Your part carries the bristles that sweep dirt from room edges toward a floor robot's mouth. Heights are from the floor.

It hangs on a motor shaft with a 5.5 mm hexagon, which runs from 15.5 down to its end at 10 and has an M3 thread in that end. The shaft turns at 180 rpm with 0.04 N m, and 0.15 N m when it jams. The robot drives at 0.32 m/s.

The belly is at 10; round the shaft it has a recess 26 mm across, up to 18. A sensor window begins 34 mm from the axis. Bristle bundles are bought with flat roots, 3 × 1.8 mm, to be glued in. Their tips sweep a radius of 74 mm and should press lightly on the floor. Users replace the brush when worn. 200,000 a year, plus spares.

How many bundles? With four, one passes every 1/12 s, and the robot moves 27 mm in that time. With three it would move 36 mm and leave wider gaps. I take four arms.

Each arm ends 29 mm from the axis, short of the sensor window, and its top at 9 mm clears the belly by 1 mm. A slot in the end holds the bundle's root and points it 9° down, so the free tips would reach slightly below the floor and therefore press on it.

The arms are 5.4 mm wide and 3.6 mm high. If a jam puts the whole 0.15 N m on one arm, the stress is 150 N mm / 17.5 mm³ = 8.6 MPa. PA6 takes that, and is tough when an arm strikes a chair leg.

A boss rises into the recess with a 5.6 mm hexagonal socket, 5 mm deep. One M3 screw from below clamps a 2 mm web against the shaft's end. Its head sits in a 6.4 mm pocket, off the floor. The piece is moulded.

The model, in CadQuery:

```python
"""Side brush."""

import math
import cadquery as cq

DRAFT = 0.7
CLEAR = 3.3
BRUSH_ARMS = 4


def cos(a): return math.cos(math.radians(a))


def tan(a): return math.tan(math.radians(a))


BRUSH_Z = (5.4, 9)
BRUSH_HEX = 5.5
TUFT_ROOT = 20
TUFT_T = 1.8
TUFT_DIP = 9


def seat_z(x):
    """Height of the slot floor, which runs out and down along the tuft."""
    return BRUSH_Z[1] - 0.2 - TUFT_T / 2 - TUFT_T / 2 / cos(TUFT_DIP) - (x - TUFT_ROOT) * tan(TUFT_DIP)


z0, z1 = BRUSH_Z
end = TUFT_ROOT + 9

side = (
    cq.Workplane("XZ")
    .polyline([(4, z0), (end - 6, z0), (end, z0 - 0.9), (end + 1, z0 - 0.9), (end + 1, z1), (4, z1)])
    .close()
    .extrude(4, both=True)
)
# the plan is true to size at z0 - 1 and widens upwards
plan = (
    cq.Workplane("XY", origin=((4.6 + end) / 2, 0, z0 - 1))
    .placeSketch(cq.Sketch().rect(end - 4.6, 5.4).vertices().fillet(0.8))
    .extrude(z1 - z0 + 2, taper=-DRAFT)
)
slot = (
    cq.Workplane("XZ")
    .polyline([
        (TUFT_ROOT - 0.2, seat_z(TUFT_ROOT - 0.2)),
        (end + 1, seat_z(end + 1)),
        (end + 1, z1 + 1),
        (TUFT_ROOT - 0.2, z1 + 1),
    ])
    .close()
    .extrude(1.5, both=True)
)
arm = side.intersect(plan).cut(slot)

brush = (
    cq.Workplane("XZ")
    .polyline([(0, z0), (11, z0), (11, z0 + 2.2), (5.4, z0 + 2.2), (5.3, 15), (0, 15)])
    .close()
    .revolve(360, (0, 0, 0), (0, 1, 0))
)
for k in range(BRUSH_ARMS):
    brush = brush.union(arm.rotate((0, 0, 0), (0, 0, 1), 360 * k / BRUSH_ARMS))

# hexagon socket, BRUSH_HEX + 0.1 across flats at its floor and wider at its mouth
mouth = BRUSH_HEX + 0.1 + 2 * (15 - 10) * tan(DRAFT)
socket = (
    cq.Workplane("XY", origin=(0, 0, 15))
    .polygon(6, mouth / cos(30))
    .extrude(10 - 15, taper=DRAFT)
)
bore = cq.Workplane("XY", origin=(0, 0, z0)).circle(6.4 / 2).extrude(8 - z0)
screw = cq.Workplane("XY", origin=(0, 0, z0)).circle(CLEAR / 2).extrude(15 - z0)

result = brush.cut(socket).cut(bore).cut(screw)
```
